Position lamps shine out at the foot of a toy drone. Each needs a ring that fills the gap round it and looks tidy. Distances run outward along the lamp's axis, from the front of the lamp's own flange.

- Lamp: 3.0 mm across, domed tip at 4.2 mm; its flange is 3.8 mm across.
- Wall: from 1.4 to 2.5 mm, but under the ring from 1.2 to 2.3 mm, with an opening 5.5 mm wide. The opening is split through the lamp's axis. Its upper half is round; its lower half has straight sides for 1.4 mm, then a notch of the same round, which comes last at assembly and closes the opening round the ring.
- Room behind the wall: 6.7 mm wide.
- A child must not be able to pull the ring out.
- The ring goes on the lamp before the lamp is fitted.
- 160,000 a year.

Because the opening closes round the ring, it can have a flange that is larger than the hole. The flange is 6.4 mm across and 0.9 mm thick and stays behind the wall, so a pull from outside can't bring the ring out.

The barrel is 5.4 mm across, 0.1 mm less than the opening. It is 3 mm long, so it stands 0.5 mm proud of the wall, 0.7 mm at the notch below, and the lamp's dome looks out a further 1.2 mm. Where the opening's straight sides meet the notch, a corner nearly 0.5 mm wide stays open on each side of the barrel. It ends 3.1 mm from the axis, and the flange behind it reaches 3.2 mm, so nobody sees in. A 0.3 mm radius softens the outer edge.

The bore is 2.96 mm, a light press on the lamp, with a small lead-in at the back. The ring is pushed on until it meets the lamp's flange, so it needs no glue and no gauge.

It is moulded in ABS and parts at the back of the flange, with one core pin for the bore.

The model, in build123d:

```python
"""Bezel."""

import functools
import math
from build123d import *

RIB = 1.0
RIB_DRAFT = 0.6
GAP = 0.1  # between mouldings that sit in each other
LAMP_L = 5.2
LAMP_TIP = 21.5
BEZEL_D, BEZEL_FACE, BEZEL_HOLE = 5.4, 20.3, 2.96
BEZEL_BACK, BEZEL_FLANGE = LAMP_TIP - LAMP_L + 1, 6.4  # on the lamp's own flange, and behind the walls
LOW = (Align.CENTER, Align.CENTER, Align.MIN)
CUT = Mode.SUBTRACT


def slope(height, angle):
    return height * math.tan(math.radians(angle))


def post(d, z0, z1, mode=Mode.ADD, draft=RIB_DRAFT):
    """A drafted boss or cored hole that is d across at its tip, z1."""
    root = d / 2 + slope(abs(z1 - z0), draft)
    with Locations((0, 0, min(z0, z1))):
        Cone(*((root, d / 2) if z1 > z0 else (d / 2, root)), abs(z1 - z0), align=LOW, mode=mode)


def bore(d, z0, z1, lead_in=0.0):
    """A plain hole from its mouth at z0 to z1."""
    with Locations((0, 0, min(z0, z1))):
        Cylinder(d / 2, abs(z1 - z0), align=LOW, mode=CUT)
    if lead_in:
        post(d, z0, z0 + math.copysign(lead_in, z1 - z0), CUT, 45)


@functools.cache
def make_bezel():
    """Ring round a foot lamp. Its z = 0 is the front of the lamp's flange; LAMP_TIP, BEZEL_FACE and BEZEL_BACK count from the drone's upright axis."""
    with BuildPart() as bezel:
        post(BEZEL_D - 2 * slope(BEZEL_FACE - BEZEL_BACK, RIB_DRAFT), 0, BEZEL_FACE - BEZEL_BACK)
        fillet(bezel.edges().group_by(Axis.Z)[-1], 0.3)
        post(BEZEL_FLANGE, 0, RIB - GAP)
        bore(BEZEL_HOLE, 0, BEZEL_FACE - BEZEL_BACK, 0.2)
    return bezel.part


result = make_bezel()
```
